Where a mower's track beam meets the frame, the corner needs stiffening. The beam's 4 mm shelf stands out level from an upright 6 mm side plate and is welded to it. Take the corner between plate and shelf top as datum.

The shelf has a slot of 20.3 × 4.3 mm for your part, its long side pointing outward, centred 24 mm from the plate. Wheel load comes up into the shelf through a cheek beneath it, 56 to 60 mm out, and through a flange at its outer edge. At worst the beam carries 1.6 kN upward, 90 mm from the plate. Two of your parts and the shelf share this.

A moving track passes overhead and its sprocket turns further out, so keep below 95 mm and within 70 mm of the plate. The track's guide horns start 59 mm out and hang to 71 mm above the shelf, so beyond 55 mm out keep below 65 mm. Above the rear part on each beam, a gearbox bolt has its head on the plate's outer face, with its lower edge 88 mm up. The corner collects wet grass and mud. Make 1,600 a year.

The load tries to fold the shelf up against the side plate. A flat web standing in the corner resists that in its own plane, so 4 mm S355 plate is enough and needs no fold. It is laser-cut.

The foot runs 58 mm out and so ends over the cheek, where part of the wheel load arrives. The other edge runs 80 mm up the side plate, which gives a long weld and stays 15 mm below the moving parts above it and 8 mm below the bolt's head. The foot ends short of the guide horns.

Bending fades toward the tip, so the web tapers to 5 mm there. A 45 mm radius blends the taper into the 10 mm upright strip and avoids a sharp notch. The inner corner is cut off by 6 mm to clear the weld between shelf and plate. A 20 mm tab drops into the slot and sets the part for welding.

The model, in build123d:

```python
"""Gusset."""

from build123d import *

PLATE = 4  # track beams and brackets
TAB_L = 20
GUSSET_W = 58
GUSSET_H = 80
GUSSET_TAB = 24


def outline(*corners):
    """A sketch through corners (x, y), or (x, y, radius) where they are rounded."""
    if sum(a[0] * b[1] - a[1] * b[0] for a, b in zip(corners, corners[1:] + corners[:1])) < 0:
        corners = corners[::-1]
    with BuildSketch() as shape:
        Polygon(*[corner[:2] for corner in corners], align=None)
        for x, y, radius in (corner for corner in corners if len(corner) == 3):
            fillet(shape.vertices().sort_by_distance((x, y, 0))[0], radius)
    return shape.sketch


with BuildPart() as gusset:
    with BuildSketch():
        add(outline((0, 6), (6, 0), (GUSSET_W, 0), (GUSSET_W, 5), (10, 26, 45), (10, GUSSET_H, 4), (0, GUSSET_H)))
        with Locations((GUSSET_TAB, -PLATE / 2)):
            Rectangle(TAB_L, PLATE)
    extrude(amount=PLATE)

result = gusset.part
```
